- Bearing for the slow cross shafts of a walk-behind garden tiller, which carry its wheels and its digging tines.
- Housing: a steel cup bored 35 mm, 34 mm long. Datum is its inner end, which opens into a case packed with grease.
- A lip seal fills the bore from 27 to 34 mm.
- Shaft: 24.95 mm, ground. A shoulder or spacer up to 38 mm across turns with it, 2.4 mm inboard of the datum, and must have something to run against. About 0.4 mm of end play is wanted there.
- Worst load: about 4.5 kN radial at 200 rpm, always from the same side, plus side thrust in turns.
- Wet soil outside the seal; no servicing beyond grease in the case.
- Four per machine, 24,000 a year.

Slow, heavily loaded and greased: that suits a plain phosphor bronze bush. Over its 27 mm length the pressure is 4,500 / (25 × 27) = 6.7 MPa at 0.26 m/s.

The body is 35.06 mm across, a press fit in the 35 mm cup. It reaches 25 mm in and stops 2 mm short of the seal. A 40 mm flange, 2 mm thick, seats on the cup's inner end and gives the turning shoulder a bronze face, with 0.4 mm of play left.

The bore is made 25.15 mm because pressing closes it by about 0.05 mm, which leaves 0.15 mm on the shaft. A groove 3 mm wide and about 0.9 mm deep runs the full length, so grease from the case reaches the whole bore and the seal. It goes in away from the loaded side.

Outside and bore are turned from tube in one holding, which keeps them concentric. The groove is then broached. A 0.5 mm chamfer at the plain end starts the press fit.

CAD program (CadQuery, mm):

```python
"""Bronze bush. A groove along the bore lets the case's grease in.

z = 0 is the flange's free face, 2 mm inboard of the cup's inner end; z runs outward, toward the seal.
"""

import cadquery as cq

SHAFT_D = 25
CUP_BORE = 35
BUSH_L = 25
BUSH_FLANGE = 2
BUSH_BORE, GREASE_GROOVE = SHAFT_D + 0.15, (SHAFT_D / 2 + 1, 3)  # the bore closes by 0.05 as it is pressed in

body = (
    cq.Workplane("XY")
    .circle(40 / 2)
    .extrude(BUSH_FLANGE)
    .faces(">Z")
    .workplane()
    .circle((CUP_BORE + 0.06) / 2)
    .extrude(BUSH_L)
    .faces("<Z or >Z")
    .edges()
    .chamfer(0.5)
    .faces(">Z")
    .workplane()
    .hole(BUSH_BORE)
)

groove = cq.Workplane("XY").box(
    GREASE_GROOVE[0], GREASE_GROOVE[1], BUSH_FLANGE + BUSH_L, centered=(False, True, False)
)
bush = body.cut(groove)

result = bush
```
